People walk behind this robot frame, so the back needs closing between its two rear posts. The posts are 100 mm wide, with centres 800 mm apart and their rear faces in one plane. Each has four M5 threads on its centre line, at 147, 547, 947 and 1347 mm above the floor. The frame is welded, so expect any thread to be up to 0.7 mm out of place.

A beam begins at 1404 mm, and the posts' foot plates take up the lowest 12 mm. Leave a gap at the floor for cleaning. The panel carries no load. One person should be able to lift it off for service. Two a year, indoors.

A flat sheet is enough, since nothing loads it. Aluminium 5052 at 2 mm makes a panel of 860 × 1294 mm that weighs 0.86 × 1.294 × 0.002 × 2680 = 6 kg, so one person can hold it while starting the screws. Steel would weigh about 17 kg.

The width puts each edge 30 mm outside its screw line and still on the 100 mm post. The lower edge hangs 100 mm above the floor for cleaning, and the upper edge stops 10 mm short of the beam.

Eight holes match the threads. They are 6.6 mm for M5 screws, so each thread may sit 0.8 mm off, just over the 0.7 mm expected. Outline and holes are laser-cut in one run, with 5 mm corner radii, and the sheet is painted.

CAD program (FreeCAD, mm):

```python
"""Rear panel, drawn lying flat: y runs along its height, and the origin is the middle of the face that lies on the posts, 747 mm above the floor."""

import FreeCAD as App
import Part
from FreeCAD import Vector

AXIS_HEIGHT = 1300          # drive axes over the floor
FOOT_Y = 148
FOOT_T = 15
SEAT_Y = FOOT_Y + FOOT_T
SEAT_T = 6
BASE_Y = SEAT_Y + SEAT_T
BASE_T = 20
BASE_TOP = AXIS_HEIGHT + BASE_Y + BASE_T
BEAM_Z = BASE_TOP - BASE_T - 65
POST_X = 400
PANEL = (2 * POST_X + 60, BEAM_Z - 110, 2)
PANEL_Z, PANEL_HOLE = 100, 6.6      # wide, for M5 in a weldment
PANEL_LEVELS = [PANEL_Z + PANEL[1] / 2 + k * 400 for k in (-1.5, -0.5, 0.5, 1.5)]

PANEL_SCREWS = [(x, z - PANEL_Z - PANEL[1] / 2) for x in (-POST_X, POST_X) for z in PANEL_LEVELS]

panel = Part.makeBox(*PANEL, Vector(-PANEL[0] / 2, -PANEL[1] / 2, 0))
corners = [e for e in panel.Edges if e.BoundBox.ZLength > PANEL[2] / 2]
panel = panel.makeFillet(5, corners)
holes = [Part.makeCylinder(PANEL_HOLE / 2, PANEL[2] + 2, Vector(x, y, -1)) for x, y in PANEL_SCREWS]
panel = panel.cut(holes)

result = panel
Part.show(result)
```
